- Top cover of a drone's hull. It keeps rain and water jets (IP55) off the electronics and stands in the sun. 100 a year, on a tight tool budget.
- Datum: centre of the aircraft; x across, y aft, z up.
- Lower shell: 2 mm wall, bonded joint. The seam is at z -29.5 at the nose's tip (y -165), -19 from y -126 to -66, -12 at y 45, -15 at y 66 and -19 behind y 86.
- Four arms, bonded in: eight-sided, 38 x 26 mm, entering at x ±123, y ±103, z -23, 48° from x and rising 5° outward. Outside the hull they swell by 1.6 mm all round, and the surfaces must run flush.
- Removable hatch: y -120 to 30, up to 124 mm wide, on 1.5 mm foam tape. Six M3 screws; its 10 mm pads end at (±38, -109, 3.9), (±52, -30, 23.2) and (±47, 20, 24.3).
- Battery opening at y 121: up to z 11, 99 mm wide there and 103.4 mm at the seam.
- Electronics inside reach z 29.

The shell must seal and stand sunlight, so I mould it in ASA, 2 mm thick, and paint it. The budget allows a plain tool without slides. Everything must therefore draw along z with 0.6° of draft: the cavity forms the canopy and the hatch's recess, and the core forms the inside. The short faces need it too. Cut square to the rising arms, the tongue's four ends at the flanks would lean 5° the wrong way, an undercut of 3 x tan 5° = 0.26 mm. All the tongue's ends therefore ignore the arms' rise, and lean back by 0.6° toward its lower edge. The ledge's inner edge opens upward by at least 0.6°, and the six insert bores taper from 4.15 mm at the mouth to 3.9 mm; left straight, they would drag on the steel.

At the seam a tongue 1.3 mm thick reaches 3 mm down inside the lower shell, with 0.15 mm for adhesive. The lap locates the halves and gives the bond more area than a butt joint. Each arm lies in a trough that opens toward the seam, so the shell can be lowered over all four at once. Round the arms the wall thins to 1.45 mm: their swell of 1.6 mm, less the adhesive.

A 2 mm ledge runs round the hatch opening, 3 mm under the outer surface. That leaves 1 mm for the tape under a 2 mm hatch and squeezes it by a third. At each screw the ledge widens into an ear with a 10.6 mm cup, which takes the hatch's pad and a threaded insert below it.

The model, in build123d:

```python
"""Upper shell."""

import math
from functools import cache
from build123d import *

PITCH = 600  # between the rotor axes, both ways
POD_HEIGHT, TRIM = 378, 2.5  # middle of the four pods above the floor; nose-down stance
SWEEP, DIHEDRAL = 48, 5  # of each arm, from x and from level
DRAFT = 0.6
CANOPY = [(-172, -30, 39, -31, -60), (-142, -8, 54, -14, -69), (-112, 9, 64, 1, -74), (-82, 22, 71, 11, -77), (-52, 31, 75, 17, -78), (-22, 35, 77, 20, -78.5), (8, 35, 77, 20, -78),
          (38, 33, 76, 18, -76), (68, 30, 73, 17, -73), (98, 26, 69, 15, -71), (128, 22, 63, 14, -70), (158, 17, 55, 11, -69), (188, 11, 47, 6, -68)]
FLANKS = [
    (-172, 44, -33, -33, -46, 44, -42, 41, -56, 4),
    (-157, 51, -25, -26, -41, 50, -38, 47, -59, 6),
    (-142, 58, -21, -20, -39, 56, -36, 53, -62, 10),
    (-127, 65, -18, -12, -37.5, 62, -36, 59, -65, 16),
    (-112, 72, -15, -5, -37.5, 67, -38, 64, -68, 21),
    (-97, 79, -12, -7, -37, 72, -41, 69, -71, 24),
    (-82, 87, -10, -11, -37, 79, -45, 74, -73, 24),
    (-67, 94, -6, -21, -41, 92, -52, 81, -75, 21),
    (-52, 98, 0, -32, -46, 108, -60, 91, -76, 16),
    (-22, 100, 5, -37, -52, 118, -66, 104, -76, 12),
    (23, 100, 7, -36, -52, 118, -66, 104, -76, 12),
    (53, 98, 2, -24, -46, 106, -59, 90, -74, 16),
    (68, 94, -3, -16, -41, 90, -51, 78, -72, 21),
    (83, 87, -8, -10, -37, 76, -45, 68, -70, 24),
    (98, 78, -12, -7, -37, 68, -41, 62, -68, 24),
    (113, 70, -14, -5, -37.5, 63, -38, 58, -67, 20),
    (128, 65, -15, -9, -38, 60, -37, 56, -67, 13),
    (158, 58, -15, -16, -40, 55, -37, 51, -66, 7),
    (188, 50, -15, -16, -40, 49, -37, 46, -65, 6),
]
WING_X, HULL_STEP, NOSE_Y = 145, 15, -165
HULL_ENDS = [(-176, 60), (180, 60), (180, 3), (154, -38), (131, -60), (131, -95), (-144.4, -95), (-145, -59), (-176, -19.5)]  # chin and tail, (y, z)
RIM_NOSE = [(44, NOSE_Y, -35.5, 2, 2, 11), (50, -157, -34, 2, 2, 11), (63, -142, -32, 4, 4, 11), (80, -122, -30.5, 9, 9, 12)]
RIM_FLANK = [(118, y, -32, 6, 28, 53) for y in (-45, 0, 45)]
RIM_TAIL = [(79, 118, -29, 6, 9, 14), (69, 136, -28, 2, 8, 24), (62, 158, -27, 1.5, 8, 30), (54, 188, -27, 1.5, 8, 30)]
RIM_BEVEL, RIM_INSIDE, RIM_OUTSIDE, RIM_ARMPIT = 11, (-283, -253, -248), (-296, -262, -248), (15, 19)  # stations along the two sides of each arm; facet at the flank's first
CHEEK, CHEEK_Y, CHEEK_R = [(52, -80), (54, -40), (90, -40), (90, -80)], -113, 6  # the hollow under the rim steps in to the nose's narrow keel: section (x, z), step, blend
WALL, TAIL_Y, SEAM_Z, SEAM_LIP, SHELL_BOND = 2, 121, -19, 1.4, 0.15
SEAM = [(-200, -39), (-126, SEAM_Z), (-66, SEAM_Z), (45, -12), (66, -15), (86, SEAM_Z), (200, SEAM_Z)]  # (y, z)
LAP, LAP_T, LAP_END = 3, 1.3, (-300, 26)  # the upper shell's tongue: depth, thickness; it stops so far along and beside each arm
HATCH = [(45, -120), (57, -75), (62, -20), (60, 30)]  # one side, front to rear
HATCH_SCREWS = [(s * x, y, z) for x, y, z in ((38, -109, 7.4), (52, -30, 26.7), (47, 20, 27.8)) for s in (-1, 1)]  # seats of the heads
HATCH_PAD = 3.5
HATCH_CUP = (10.6, 14.4)
HATCH_EAR = 16
GASKET = 1
BAY_HALF, BAY_FLOOR, BAY_TOP = 49.5, -62, 11  # 3.5 over the straps, for a pack that swells
BULKHEAD_T = 1.5
RAIL_Z = BAY_FLOOR - BULKHEAD_T
STRAP_T = 1
SILL_Z = BAY_FLOOR - STRAP_T - 0.4
BAY_MOUTH = [(BAY_HALF, BAY_TOP), (51.7, SEAM_Z), (BAY_HALF, -60.5), (47.5, -62.5), (35, SILL_Z)]  # one side, (x, z); it widens toward the seam, for the moulds
ROOT = (38, 26, 8)
ROOT_X = -266
FLARE = 1.6
LEG_PAD = 2
LEG_PLATE_T = 8
LEG_PLATE_Z = RAIL_Z - LEG_PLATE_T
BRACKET = [(66.5, -82), (130, -82), (112, -36), (95, -36), (95, LEG_PLATE_Z - LEG_PAD), (66.5, LEG_PLATE_Z - LEG_PAD)]  # web and foot, (x, z) on the airframe; the foot's top lies in a recess of the lower shell
NOTCH_Y = (-33, 13)
PAN_Y = -8
BELLY_Z = 296
LOCK_D = 122
BELLY_FLAT, BELLY_R = LOCK_D / 2 - 0.2, (1.5, 0.75)  # the well that carries the lock: its flat, and its corner outside and inside
OUT = (1, 0, 0)
IN = (-1, 0, 0)
FORE = (0, -1, 0)
STAND = (Align.CENTER, Align.CENTER, Align.MIN)
AIR = Pos(0, 0, POD_HEIGHT) * Rot(TRIM, 0, 0)
CORNERS = [(-1, -1), (1, -1), (1, 1), (-1, 1)]
ARM_PLANS, RISE = [Pos(sx * PITCH / 2, sy * PITCH / 2) * Rot(0, 0, sy * (SWEEP if sx > 0 else 180 - SWEEP)) for sx, sy in CORNERS], Rot(0, -DIHEDRAL, 0)
MOUNT = Pos(0, PAN_Y, 0)


def facing(at, way):
    return Plane(at, z_dir=way).location


def block(x, y, z, mode=Mode.ADD):
    with Locations((min(x), min(y), min(z))):
        Box(abs(x[1] - x[0]), abs(y[1] - y[0]), abs(z[1] - z[0]), align=Align.MIN, mode=mode)


def outline(points, plane=Plane.XY, radius=0):
    with BuildSketch(plane) as sketch:
        with BuildLine():
            Polyline(*points, close=True)
        make_face()
        if radius:
            fillet(sketch.vertices(), radius)
    return sketch.sketch


def both_sides(side):
    return [*side, *((-x, y) for x, y in side[::-1])]


def inset(points, by):
    """A clockwise polygon, moved inward."""
    points, moved = [Vector(p) for p in points], []
    for before, here, after in zip(points[-1:] + points[:-1], points, points[1:] + points[:1]):
        a, b = (Vector(w.Y, -w.X).normalized() for w in (here - before, after - here))
        moved.append(here + (a + b) * (by / (1 + a.dot(b))))
    return moved


def row_at(rows, y):
    """A table's values at y, on a smooth curve through its rows."""
    rates = [[(v - u) / (b[0] - a[0]) for u, v in zip(a, b)] for a, b in zip(rows, rows[1:])]
    slopes = [[(p + q) / 2 for p, q in zip(a, b)] for a, b in zip(rates[:1] + rates, rates + rates[-1:])]
    k = min(max(sum(row[0] <= y for row in rows) - 1, 0), len(rows) - 2)
    h = rows[k + 1][0] - rows[k][0]
    t = (y - rows[k][0]) / h
    return [(1 - t) ** 2 * (a + t * (2 * a + h * p)) + t * t * (b + (1 - t) * (2 * b - h * q)) for a, b, p, q in zip(rows[k], rows[k + 1], slopes[k], slopes[k + 1])][1:]


def hull_net(y):
    """Control points of the skin's section, clockwise from the crown."""
    (crown, cx, cz, keel), (sx, sz, top, under, ux, uz, bx, bz, reach) = row_at(CANOPY, y), row_at(FLANKS, y)
    over, below = ((x + 2 * reach, z + (tip - z) * 2 * reach / (WING_X - x)) for x, z, tip in ((sx, sz, top), (ux, uz, under)))
    side = [(cx, cz), (sx, sz), over, (WING_X, top), (WING_X, under), below, (ux, uz), (bx, bz)]
    return [Vector(p) for p in [(0, 2 * crown - cz), *side, (0, 2 * keel - bz), *((-x, z) for x, z in side[::-1])]]


def curve(net):
    """Runs from the first control point to the last, and rounds those between."""
    spans = len(net) - 2
    return BSpline(net, [0, 0, *range(spans + 1), spans, spans], 2)


def hull_section(y, depth):
    """The net moves in by the depth, and by more where the skin slants along the hull."""
    net, before, after, moved = hull_net(y), hull_net(y - 5), hull_net(y + 5), []
    for k, here in enumerate(net):
        a, b = (Vector(w.Y, -w.X).normalized() for w in (here - net[k - 1], net[(k + 1) % len(net)] - here))
        (p, q), c = (depth * math.hypot(1, normal.dot(after[k] - before[k]) / 10) for normal in (a, b)), a.dot(b)
        moved.append(here + ((a + b) * ((p + q) / 2 / (1 + c)) if c > 0.8 else (a * (p - c * q) + b * (q - c * p)) / (1 - c * c)))
    with BuildSketch(Plane.XZ.offset(-y)) as section:
        with BuildLine():
            for first, last in ((1, 4), (4, 5), (5, 8), (8, 10), (10, 13), (13, 14), (14, 17), (17, 19)):
                (curve if last - first > 1 else Line)((moved + moved)[first:last + 1])
        make_face()
    return section.sketch


@cache
def skin(depth=0.0):
    """Canopy, shoulders, cheeks and belly, or the surface that lies so far under them."""
    with BuildPart() as solid:
        loft([hull_section(y, depth) for y in range(CANOPY[0][0], CANOPY[-1][0] + 1, HULL_STEP)])
    return solid.part


def seam_at(y):
    (a, low), (b, high) = next(pair for pair in zip(SEAM, SEAM[1:]) if y <= pair[1][0])
    return low + (high - low) * (y - a) / (b - a)


def beside_arm(k, side, places, first=(RIM_BEVEL, RIM_BEVEL)):
    """Stations of the rim along one side of an arm, outward; the rim takes on the facets of the arm's flare."""
    half, foot = ROOT[0] / 2 + FLARE, ROOT[2] - ROOT[1] / 2 - FLARE * math.tan(math.pi / 8)
    points = [(ARM_PLANS[k] * RISE * Pos(x, side * half, foot)).position for x in places]
    return [(*point, RIM_BEVEL, *((RIM_BEVEL, RIM_BEVEL) if n else first)) for n, point in enumerate(points)]


RIM = [[*RIM_NOSE, *beside_arm(1, -1, RIM_INSIDE)], [*beside_arm(1, 1, RIM_OUTSIDE, RIM_ARMPIT)[::-1], *RIM_FLANK, *beside_arm(2, -1, RIM_OUTSIDE, RIM_ARMPIT)], [*beside_arm(2, 1, RIM_INSIDE)[::-1], *RIM_TAIL]]


def along_rim(profile):
    """A solid that follows the rim all round; the profile gives each station's points (outward, z), from top to bottom."""
    stretches, rails = [], []
    for stations in RIM:
        plan = [Vector(*station[:2]) for station in stations]
        normals = [Vector(w.Y, -w.X).normalized() for w in (b - a for a, b in zip(plan, plan[1:]))]
        lead = Vector(FORE) if stations is RIM[0] else normals[0]
        mitres = [(a + b) / (1 + a.dot(b)) for a, b in zip([lead, *normals], [*normals, normals[-1]])]
        stretches.append(zip(*([at + mitre * out + Vector(0, 0, z) for out, z in profile(*station[1:])] for at, mitre, station in zip(plan, mitres, stations))))
    for side in zip(*stretches):
        nets = [*side, *([Vector(-p.X, p.Y, p.Z) for p in net[::-1]] for net in side[::-1])]
        with BuildLine() as rail:
            for net, following in zip(nets, nets[1:] + nets[:1]):
                curve(net)
                Line(net[-1], following[0])
        rails.append(rail.wire())
    return Solid.make_loft(rails, ruled=True)


@cache
def rim(depth=0.0):
    def profile(y, foot, bevel, run, drop):
        top = seam_at(y) + SEAM_LIP
        points = [(-bevel - 1.2, 60), (-bevel, top + RIM_BEVEL), (0, top), ((foot - top) * math.tan(math.radians(2 * DRAFT)), foot), (-run, foot - drop), (-run - 1.2, -100)]
        moved = inset([(points[0][0], 70), *points, (points[-1][0], -110), (-100, 0)], depth)[1:7]
        return [(p.X, z) for p, z in zip(moved, [60, *(p.Y for p in moved[1:-1]), -100])]
    return along_rim(profile)


def cheeks(grow):
    with BuildPart() as hollows:
        extrude(outline(inset(CHEEK, -grow), Plane.XZ.offset(100), CHEEK_R + grow), 70, dir=FORE)
        split(bisect_by=Plane(Pos(0, CHEEK_Y + grow, CHEEK[1][1]) * Rot(90 + 2 * DRAFT, 0, 0)))
        mirror(about=Plane.YZ)
    return hollows.part


@cache
def hull(depth=0.0):
    """The body's outside, or the surface that lies so far under it."""
    with BuildPart() as solid:
        add(skin(depth))
        add(rim(depth), mode=Mode.INTERSECT)
        extrude(outline(inset(HULL_ENDS, depth), Plane.YZ), 150, both=True, mode=Mode.INTERSECT)
    return solid.part


def hatch_plan(z, grow):
    with BuildSketch(Plane.XY.offset(z)) as plan:
        with BuildLine():
            for s in (-1, 1):
                Spline(*((s * (x + grow), y + grow * (y == HATCH[-1][1]) - grow * (y == HATCH[0][1])) for x, y in HATCH))
            for (x, y), way in ((HATCH[0], -1), (HATCH[-1], 1)):
                Line((-x - grow, y + way * grow), (x + grow, y + way * grow))
        make_face()
        fillet(plan.vertices(), 8 + grow)
    return plan.sketch


@cache
def hatch_prism(grow=0.0, ears=False):
    with BuildPart() as prism:
        loft([hatch_plan(-12, grow - 0.4), hatch_plan(48, grow + 0.4)])
        if ears:
            with BuildPart(mode=Mode.SUBTRACT):  # the ears narrow upward, so that the cavity draws off them
                for x, y, z in HATCH_SCREWS:
                    drafted_boss((x, y, z + 10), HATCH_EAR, -30)
    return prism.part


def drafted(x, y, z, frame=Pos()):
    """A block that has these sizes at z[0], and widens by the draft toward z[1]."""
    with BuildPart() as solid:
        with BuildSketch(Plane((sum(x) / 2, sum(y) / 2, z[0]), x_dir=OUT, z_dir=(0, 0, z[1] - z[0]))):
            Rectangle(abs(x[1] - x[0]), abs(y[1] - y[0]))
        extrude(amount=abs(z[1] - z[0]), taper=-DRAFT)
    return frame * solid.part


def drafted_boss(at, d, height):
    """Has its diameter at that place, and widens by twice the draft over the height, up or down."""
    with Locations(facing(at, (0, 0, height))):
        Cone(d / 2, d / 2 + abs(height) * math.tan(math.radians(2 * DRAFT)), abs(height), align=STAND)


def round_arms(start, half):
    """A block round each arm, from a place along it outward."""
    with BuildPart() as room:
        block((start, ROOT_X + 40), (-half, half), (-half, half))
    return [plan * RISE * room.part for plan in ARM_PLANS]


@cache
def body(depth):
    """The hull between the arms' flares and the door, with the hollows of the nose, the level seat of the payload lock and the notches of the leg brackets."""
    (wall_x, roof), pad_z, thick, level = BRACKET[3], BRACKET[-1][1], 1.25 * depth, AIR.inverse() * MOUNT * Pos(0, 0, BELLY_Z)
    with BuildPart() as belly:
        drafted_boss((0, level.position.Y, -88), LOCK_D + 7 - 2 * thick, 26)
        split(bisect_by=Plane(level).offset(thick))
        split(bisect_by=Plane(level * facing((0, BELLY_FLAT - thick, 0), FORE)))  # a flat at the rear of the lock's seat, in the lower shell
        fillet(belly.faces().sort_by(Axis.Z)[0].edges(), BELLY_R[depth > 0])
    with BuildPart() as solid:
        add(hull(depth))
        add([*round_arms(ROOT_X, ROOT[0]), cheeks(depth)], mode=Mode.SUBTRACT)
        end, lean = TAIL_Y - depth, 70 * math.tan(math.radians(DRAFT))
        extrude(outline([(end, SEAM_Z), (end - lean, SEAM_Z + 70), (200, SEAM_Z + 70), (200, SEAM_Z - 70), (end - lean, SEAM_Z - 70)], Plane.YZ), 150, both=True, mode=Mode.SUBTRACT)
        span = (NOTCH_Y[0] - thick, NOTCH_Y[1] + thick)
        for s in (-1, 1):
            add([drafted((s * (wall_x - thick), s * 130), span, (roof + thick, -90)), drafted((s * (BRACKET[0][0] - 0.5 - thick), s * 110), (span[0] + 1, span[1] - 1), (pad_z + LEG_PAD * depth / WALL, -90))], mode=Mode.SUBTRACT)
        add(belly.part)
    return solid.part


@cache
def shell_room():
    """The inside of both shells, rounded along the rear wall and the chin"""
    with BuildPart() as room:
        add(body(WALL))
        rear = room.edges().filter_by(lambda e: e.bounding_box().min.Y > TAIL_Y - WALL - 1 and e.bounding_box().size.Z > 0.1)
        fillet(rear, WALL / 2)
        chin = room.edges().filter_by(lambda e: abs(e.center().X) < 1 and e.center().Y < CHEEK_Y).sort_by(Axis.Z)[0]
        fillet(chin, WALL / 2)
    return room.part


def beside_seam(side, lift=0.0):
    """All that lies over (1) or under (-1) the seam."""
    with BuildPart() as room:
        extrude(outline([*((y, z + lift) for y, z in SEAM), (SEAM[-1][0], side * 120), (SEAM[0][0], side * 120)], Plane.YZ), 200, both=True)
    return room.part


def arm_seats(side):
    """Each arm's root is bonded into a trough of either shell, which opens toward the seam"""
    w, h, c = ROOT[0] / 2 + SHELL_BOND, ROOT[1] / 2 + SHELL_BOND, ROOT[2] + SHELL_BOND / 2
    with BuildPart() as trough:
        extrude(outline(both_sides([(w - c, side * h), (w, side * (h - c)), (w + 0.25, -side * h)]), Plane.YZ.offset(ROOT_X + 1)), 45, dir=IN)
    return [plan * RISE * trough.part for plan in ARM_PLANS]


def bay_mouth():
    with BuildPart() as mouth:
        extrude(outline(both_sides(BAY_MOUTH), Plane.XZ.offset(-TAIL_Y)), 3.2, both=True)
    return mouth.part


def upright_rim(depth, lean):
    """Follows the rim so far inside it at the seam, and leans outward toward the top by an angle."""
    return along_rim(lambda *station: [((z - SEAM_Z) * math.tan(math.radians(lean)) - depth, z) for z in (60, -100)])


@cache
def hatch_recess():
    """What the hatch, its gasket and its inserts take from the upper shell."""
    with BuildPart() as recess:
        add(hatch_prism(0.4))
        add(skin(WALL + GASKET), mode=Mode.SUBTRACT)
        for x, y, z in HATCH_SCREWS:
            drafted_boss((x, y, z - HATCH_PAD), HATCH_CUP[0], 10)
            drafted_boss((x, y, z - HATCH_PAD - 6), 3.9, 6)  # bore of the insert
    return recess.part


with BuildPart() as room:
    add(shell_room())
    add(upright_rim(WALL + SHELL_BOND + LAP_T, -DRAFT), mode=Mode.INTERSECT)
with BuildPart() as tongue:  # its ends lean back toward the lower edge, so that they draw downward
    add(rim(WALL + SHELL_BOND))
    gaps = [drafted((LAP_END[0], ROOT_X + 40), (-LAP_END[1], LAP_END[1]), (-10, -40), plan) for plan in ARM_PLANS]
    add([beside_seam(1), beside_seam(-1, -LAP), *gaps], mode=Mode.SUBTRACT)
    split(bisect_by=Plane(Pos(0, TAIL_Y - 2 * WALL, SEAM_Z) * Rot(90 - DRAFT, 0, 0)))
with BuildPart() as ledge:  # carries the hatch on its gasket
    add(skin(WALL / 2) & hatch_prism(3))
    add(Pos(0, 0, -WALL) * skin(WALL + GASKET), mode=Mode.SUBTRACT)
    for x, y, z in HATCH_SCREWS:
        drafted_boss((x, y, z - HATCH_PAD - 7), 9.6, HATCH_PAD + 5)
        drafted_boss((x, y, z - HATCH_PAD - WALL), HATCH_CUP[1], HATCH_PAD + WALL)
with BuildPart() as shell:
    add(body(0))
    add(beside_seam(-1), mode=Mode.SUBTRACT)
    add(tongue.part)
    add(room.part, mode=Mode.SUBTRACT)
    add([*arm_seats(1), bay_mouth()], mode=Mode.SUBTRACT)
    add(ledge.part)
    add([hatch_recess(), hatch_prism(-6, True)], mode=Mode.SUBTRACT)

result = shell.part
```
